We need the body tube of a 750 W servo motor, 90.5 mm long and within 80 mm square, which grips a steel stator 75.10 mm across, 16.5 to 71.5 mm from the front end, against 7.16 N m at -10 to 100 °C. End shields enter 5.3 mm with O-ringed spigots, 73.93 across in front and 74.93 behind, each held by four M4 screws reaching up to 7.5 mm in, on an 84 mm circle at 58.5° and every 90°; at 31.5° and every 90°, M3 screw tips enter the rear by 2.2 mm, and M6 cap screws pass along the corners on a 90 mm circle. On top, a cable outlet has two M2.5 screws 78 mm from the front, 8.5 either side of the middle, and a rubber bush 11 x 4.4 centred at 82.9 mm; we build 50,000 a year.

The section is the same from end to end, so I extrude it in 6063-T6, saw it and bore it. An extrusion has no draft, which matters because the wall is only 2.5 mm at the flats and 2.2 mm in the corners. The corner reliefs have a 5.3 mm radius round each M6 axis, enough for a 10 mm head.

The raw bore is 73 mm. It is opened to 75 H7 for the stator and to 74 ahead of it, so a 0.5 mm step stops the stator at 16.5 mm. The grip is 0.096 mm on the diameter. Heating to 100 °C takes 11.5e-6 × 80 × 75 = 0.069 of it. With the bore at the top of H7 nothing is left, so retaining compound goes in as well.

The M4 holes are extruded at tapping size and need only threads, 10 mm deep at each end. Four 4.5 mm ports clear the M3 tips. The outlet's threads go through 3.5 mm of wall, and the wire slot's outer edge is chamfered 0.3 mm.

The part in build123d (millimetres):

```python
"""Housing, with Z rearward from its front end and Y up.

Names that end in _Z are stations from the motor's mounting face, 9 mm ahead of that end.
"""

import math
from build123d import *

def polar(r, angle):
    return r * math.cos(math.radians(angle)), r * math.sin(math.radians(angle))


def turned_by(points, angle):
    c, s = polar(1, angle)
    return [(x * c - y * s, x * s + y * c, *rest) for x, y, *rest in points]


def pattern(r, first, count):
    return [polar(r, first + 360 / count * k) for k in range(count)]


FRAME = 80
HALF = FRAME / 2
SHOULDER = 26.5  # half the width of a side between its corner reliefs
RELIEF_R = 5.3
SHOULDER_R = 1.5
SCREW_CIRCLE_R = 42
TIE_ANGLE = 58.5
TIE_HOLES = pattern(SCREW_CIRCLE_R, TIE_ANGLE, 4)
COVER_HOLES = pattern(SCREW_CIRCLE_R, 90 - TIE_ANGLE, 4)
TIE_THREAD = 10


def body_corners(inset=0):
    side, shoulder = HALF - inset, SHOULDER - inset
    corner = [(side, shoulder, SHOULDER_R - inset), (shoulder, shoulder, RELIEF_R + inset), (shoulder, side, SHOULDER_R - inset)]
    return [p for k in range(4) for p in turned_by(corner, 90 * k)]


BODY = body_corners()
HOUSING_Z = 9
SHIELD_Z = 99.5
HOUSING_LENGTH = SHIELD_Z - HOUSING_Z
PORT_D = 4.5  # ports in the housing's free shoulders
PITCH = {2: 0.4, 2.5: 0.45, 3: 0.5, 4: 0.7, 6: 1}
STACK_Z = 25.5
STATOR_R = 37.5
FRONT_BORE_R, EXTRUDED_BORE_R = 37, 36.5
POWER_SCREW_Z = 87
POWER_SCREW_X = 8.5
WIRE_SLOT_Z = 91.9
WIRE_SLOT = (11, 4.4)
WIRE_SLOT_EDGE = 0.3
HOUSING_STEP = STACK_Z - HOUSING_Z
HOUSING_BORE = [(STATOR_R + 0.5, HOUSING_LENGTH), (STATOR_R, HOUSING_LENGTH - 1.2), (STATOR_R, HOUSING_STEP, 0.2), (FRONT_BORE_R, HOUSING_STEP),
                (FRONT_BORE_R, 1.2), (FRONT_BORE_R + 0.5, 0)]


def outline(points, plane=Plane.XY):
    """A closed outline through (x, y) or (x, y, corner radius)."""
    if sum(a[0] * b[1] - b[0] * a[1] for a, b in zip(points, points[1:] + points[:1])) < 0:
        points = points[::-1]
    with BuildSketch() as sketch:
        Polygon(*[p[:2] for p in points], align=None)
        for x, y, *radius in points:
            if radius:
                fillet(sketch.vertices().sort_by_distance((x, y, 0))[0], radius[0])
    return plane * sketch.sketch


def section(points):
    """Half a section through the axis, to be revolved."""
    return outline(points, Plane.XZ)


ON_FLOOR = (Align.CENTER, Align.CENTER, Align.MIN)

with BuildPart() as part:
    # The extrusion, with four screw ports and four that even out its shoulders
    with BuildSketch():
        add(outline(BODY))
        Circle(EXTRUDED_BORE_R, mode=Mode.SUBTRACT)
        with Locations(TIE_HOLES):
            Circle((4 - PITCH[4]) / 2, mode=Mode.SUBTRACT)
        with Locations(COVER_HOLES):
            Circle(PORT_D / 2, mode=Mode.SUBTRACT)
    extrude(amount=HOUSING_LENGTH)
    revolve(section([(0, HOUSING_LENGTH), *HOUSING_BORE, (0, 0)]), mode=Mode.SUBTRACT)
    with Locations([(x, y, z) for x, y in TIE_HOLES for z in (0, HOUSING_LENGTH - TIE_THREAD)]):
        Cylinder(2, TIE_THREAD, align=ON_FLOOR, mode=Mode.SUBTRACT)
    # Way for the wires and two M2.5 threads under the power outlet
    with BuildSketch(Plane.XZ.offset(-HALF)):
        with Locations((0, WIRE_SLOT_Z - HOUSING_Z)):
            SlotOverall(*WIRE_SLOT)
        with Locations([(x, POWER_SCREW_Z - HOUSING_Z) for x in (-POWER_SCREW_X, POWER_SCREW_X)]):
            Circle(2.5 / 2)
    extrude(amount=6, mode=Mode.SUBTRACT)
    top = part.faces().sort_by(Axis.Y)[-1]
    chamfer(top.inner_wires().sort_by(SortBy.LENGTH)[-1].edges(), WIRE_SLOT_EDGE)

result = part.part
```
